The long nose of a drone's thin plastic canopy, about 125 g in all, shakes in the rotor wash unless it is tied to the frame plate on each side, and the canopy has to come off for service. Measured from a 3.3 mm hole in the 1.5 mm plate, where a screw comes up from below, the canopy's inner wall is 10.3 mm outboard at the plate's upper face and leans inward by 3 degrees as it rises. Seen from above, it closes towards the nose at 1.7 degrees to the drone's centreline. The wall runs straight for 18 mm above the plate, and 300 posts a year cover both sides.

The post joins a leaning wall to a flat plate, and the load is only the canopy's own shaking. Sintered PA12 gives the sloped face directly, without a tool.

It is a block 10 mm wide and 10 mm high. Its outer face leans 3 degrees with the canopy and stops 0.1 mm short of it, leaving a film for adhesive over about 100 mm². The post stays on the canopy, and the screw is what comes undone for service.

A thread cut in nylon would wear with repeated use, so a 4 mm hole, 8 mm deep, takes a melted-in M3 insert. It leaves a 2 mm roof above and 2 mm of wall behind. The shape is symmetrical fore and aft, so the same piece, turned round, serves both sides. On each side it is bonded turned 1.7 degrees about its screw, so that its face lies along the wall.

The part in CadQuery (millimetres):

```python
"""Nose post. Ties the canopy's long nose to the top plate."""

import math
import cadquery as cq

FLOOR_Z, PLATE_T, DECK_T, BAY_H = 190, 2, 1.5, 20
BAY_Z = FLOOR_Z + PLATE_T
DECK_Z = BAY_Z + BAY_H
DECK_TOP = DECK_Z + DECK_T
NOSE_Y = -244
SHOULDER_Y = -78
NOSE_HALF = 55
BODY_HALF = 60
CANOPY_DRAFT = 3
CANOPY_WALL = 1
NOSE_POST_X, NOSE_POST_Y, NOSE_POST_W, NOSE_POST_H = 44, -196, 10, 10
NOSE_TAPER = math.degrees(math.atan2(BODY_HALF - NOSE_HALF, SHOULDER_Y - NOSE_Y))

lean, taper = math.tan(math.radians(CANOPY_DRAFT)), math.radians(NOSE_TAPER)
rim = (NOSE_HALF - NOSE_POST_X) * math.cos(taper) + (NOSE_POST_Y - NOSE_Y) * math.sin(taper)
wall = rim - (DECK_TOP - BAY_Z) * lean - CANOPY_WALL - 0.1

post = (
    cq.Workplane("XZ")
    .polyline([(-4, 0), (wall, 0), (wall - NOSE_POST_H * lean, NOSE_POST_H), (-4, NOSE_POST_H)])
    .close()
    .extrude(NOSE_POST_W / 2, both=True)
)
bore = cq.Workplane("XY").circle(4 / 2).extrude(8)

result = post.cut(bore)
```
